The last gear of a robot vacuum's roller drive turns the roller at 1,200 rpm with 0.045 N m, or 0.25 N m when it jams, and the roller must push on and off it by hand for cleaning. Along its axis, with z pointing away from the roller, a bronze bush of 6 mm bore spans z -2.7 to 5.3, and the roller's 4.4 mm square socket opens at z -6 and is 8 mm deep; a felt washer with a 6.4 mm hole lies on the roller's end, from z -6 to -5; an acetal pinion (12 teeth, module 0.6, shift +0.3) stands 13.2 mm away from z 5.2 to 10.3, where its flange begins. A finger on the case's lid ends at z 9.8, between 2.2 and 5 mm from the axis, to keep the gear from backing out. Yearly need: 50,000.

Gear, shaft and coupling can be one moulding, which saves a press fit that would have to carry the jam torque. It is PA6, because the pinion is acetal and the two wear better as a pair.

A distance of 13.2 mm at module 0.6 gives 44 teeth together, so this gear has 32, with a shift of -0.3. It is 4.2 mm wide and ends at z 9.6, clear of the pinion's flange and 0.2 mm from the finger. The face under the finger is left plain; a ring groove further out thins the body behind the teeth.

The shaft is 5.86 mm at the gear and tapers slightly for the mould. The 4.2 mm square peg reaches 5 mm into the socket. At 0.25 N m it sees about 250 / (0.208 x 4.16³) = 17 MPa. A 0.8 mm chamfer finds the socket. A blind bore cores the shaft but stops before the peg.

CAD program (CadQuery, mm):

```python
"""Roller gear."""

import math
import cadquery as cq

DRAFT = 0.7
MODULE = 0.6
SHIFT = 0.3
BACKLASH = 0.12
CORE_X = (-68, 72.5)
DRIVE_X = 80
ROLLER_TEETH = 32
ROLLER_PEG = 4.2
PEG_END = 69
PEG_LEAD = 0.8


def polar(r, degrees, centre=(0, 0)):
    return (centre[0] + r * math.cos(math.radians(degrees)), centre[1] + r * math.sin(math.radians(degrees)))


def pin(d, z0, z1, draft):
    """A round boss or core, d across at z0."""
    length = abs(z1 - z0)
    end = d / 2 - length * math.tan(math.radians(draft))
    return cq.Workplane(obj=cq.Solid.makeCone(d / 2, end, length, cq.Vector(0, 0, z0), cq.Vector(0, 0, z1 - z0)))


def gear_outline(plane, teeth, shift):
    """Involute teeth of 20 degrees; the first stands on +x."""
    r, angle = MODULE * teeth / 2, math.radians(20)
    base, tip, root = r * math.cos(angle), r + MODULE * (1 + shift), r - MODULE * (1.25 - shift)
    thick, inv = MODULE * (math.pi / 2 + 2 * shift * math.tan(angle)) - BACKLASH / 2, lambda a: math.tan(a) - a
    half = lambda rho: math.degrees(thick / (2 * r) + inv(angle) - inv(math.acos(min(base / rho, 1))))
    start = max(base, root)
    for k in range(teeth):
        p = lambda rho, side: polar(rho, k * 360 / teeth + side * half(rho))
        plane = plane.lineTo(*p(root, -1)) if k else plane.moveTo(*p(root, -1))
        plane = (
            plane.lineTo(*p(start, -1))
            .threePointArc(p(r, -1), p(tip, -1))
            .lineTo(*p(tip, 1))
            .threePointArc(p(r, 1), p(start, 1))
            .lineTo(*p(root, 1))
        )
    return plane.close()


END_T = 1.5
FELT_T = 1
ROLLER_GEAR_Z, DRIVE_BUSH = 5.4, (6, 10, 8)

z, neck, tip = ROLLER_GEAR_Z, CORE_X[1] + END_T + FELT_T - DRIVE_X, PEG_END - DRIVE_X

teeth = gear_outline(cq.Workplane("XY", origin=(0, 0, z)), ROLLER_TEETH, -SHIFT).extrude(4.2)
shaft = pin(DRIVE_BUSH[0] - 0.14, z, neck, 0.52)
peg = (
    cq.Workplane(cq.Plane(origin=(0, 0, neck), xDir=(1, 0, 0), normal=(0, 0, -1)))
    .placeSketch(cq.Sketch().rect(ROLLER_PEG, ROLLER_PEG).vertices().fillet(1))
    .extrude(neck - tip, taper=1)
    .faces("<Z")
    .edges()
    .chamfer(PEG_LEAD)
)
groove = cq.Workplane("XY", origin=(0, 0, z + 2)).circle(7.2).circle(5.6).extrude(2.2)
bore = pin(2.8, z + 4.2, neck + 1, DRAFT)

result = teeth.union(shaft).union(peg).cut(groove).cut(bore)
```
